Low at the robot's front a depth camera looks out through a notch, and it needs a mount.

Let the datum be the middle of the camera's back plane in x, that plane in y (backwards positive) and the top of the sheet below in z. The camera weighs 75 g and is 100 wide, 18 high and 20 deep, with its centre at z 16. Its back has two M3 threads at x ±22.5, z 16, and a 4 mm lead leaves between them.

The sheet below is 2 mm steel with 4.5 mm holes at x ±25, y 17. It is cut away from 5.5 mm ahead of the camera's back. Screws can only be put in from underneath. A stop button's nut hangs down to z 39.

Its aim must survive the shaking of a robot on hard wheels. 150 a year, indoors.

The camera is light, so stiffness matters more than strength. A bent angle of 2 mm S235, 68 mm wide, holds it directly by its back. It is laser-cut, bent once and zinc plated.

The upright's front face is the camera's back plane. It rises to z 26, just past the camera's top at 25 and well below the nut at 39. Two 3.4 holes take M3 screws from behind, and a 10 mm hole between them lets the lead through.

The foot runs 26 mm backwards, where the sheet is whole. The screws come from below, so the threads must be in the bracket: the foot has two 5.4 holes for clinch nuts M4, pressed in from above. Nobody then has to hold a nut under the stop button. The two foot screws are 50 mm apart and keep the camera from twisting.

CAD program (build123d, mm):

```python
"""Camera bracket, drawn at its place in the robot: the brief's datum lies at (0, -550, 367)."""

from build123d import *

LENGTH = 1150
PANEL_T = 2
CLINCH_D = 5.4  # hole for a self-clinching nut M4
CEILING_Z = 365
CAMERA_SCREW_X = 22.5
LOW_CAMERA_Y, LOW_CAMERA_Z = -550, 383
CLEAR = {3: 3.4, 4: 4.5, 5: 5.5, 6: 6.6, 8: 9, 10: 11, 12: 13.5}


def paired(spots):
    return [(side * x, y) for side in (1, -1) for x, y in spots]


def placed(places, spots):
    """Where the spots of a piece fall in plan, for each of its places."""
    return [tuple((place * Pos(*spot)).position)[:2] for place in places for spot in spots]


def level(z):
    return Plane.XY.offset(z)


def across(y):
    return Plane.XZ.offset(-y)


def on(plane, spots, flip=False):
    """Places for fasteners whose heads bear on the plane."""
    return [Location(plane) * Pos(*spot) * Rot(180 * flip, 0, 0) for spot in spots]


CAMERA_SCREWS = paired([(CAMERA_SCREW_X, 0)])
CAMERA_FOOT_SCREWS = paired([(25, LOW_CAMERA_Y + 17)])


def drill(plane, spots, d, depth=None):
    """Holes square to the plane: right through, or to that depth."""
    with Locations(*on(plane, spots)):
        Hole(d / 2, depth or 2 * LENGTH)


def folded(points, t, outer_r, plane=Plane.XY):
    """The section of a sheet whose outer face runs through the points, turning left by right angles."""
    outer = [Vector(p) for p in points]
    sides = [(b - a).normalized().rotate(Axis.Z, 90) * t for a, b in zip(outer, outer[1:])]
    inner = [p + u + v for p, u, v in zip(outer, [Vector(), *sides], [*sides, Vector()])]
    with BuildSketch(plane) as section:
        with BuildLine():
            FilletPolyline(*outer, radius=outer_r)
            FilletPolyline(*inner, radius=outer_r - t)
            Line(outer[0], inner[0])
            Line(outer[-1], inner[-1])
        make_face()
    return section.sketch


z = CEILING_Z + PANEL_T
with BuildPart() as p:
    extrude(folded([(LOW_CAMERA_Y, LOW_CAMERA_Z + 10), (LOW_CAMERA_Y, z), (LOW_CAMERA_Y + 26, z)], PANEL_T, 2 * PANEL_T, Plane.YZ), amount=34, both=True)
    drill(level(z), CAMERA_FOOT_SCREWS, CLINCH_D, 3)
    drill(across(LOW_CAMERA_Y), placed([Pos(0, LOW_CAMERA_Z)], CAMERA_SCREWS), CLEAR[3], 3)
    drill(across(LOW_CAMERA_Y), [(0, LOW_CAMERA_Z)], 10, 3)

result = p.part
```
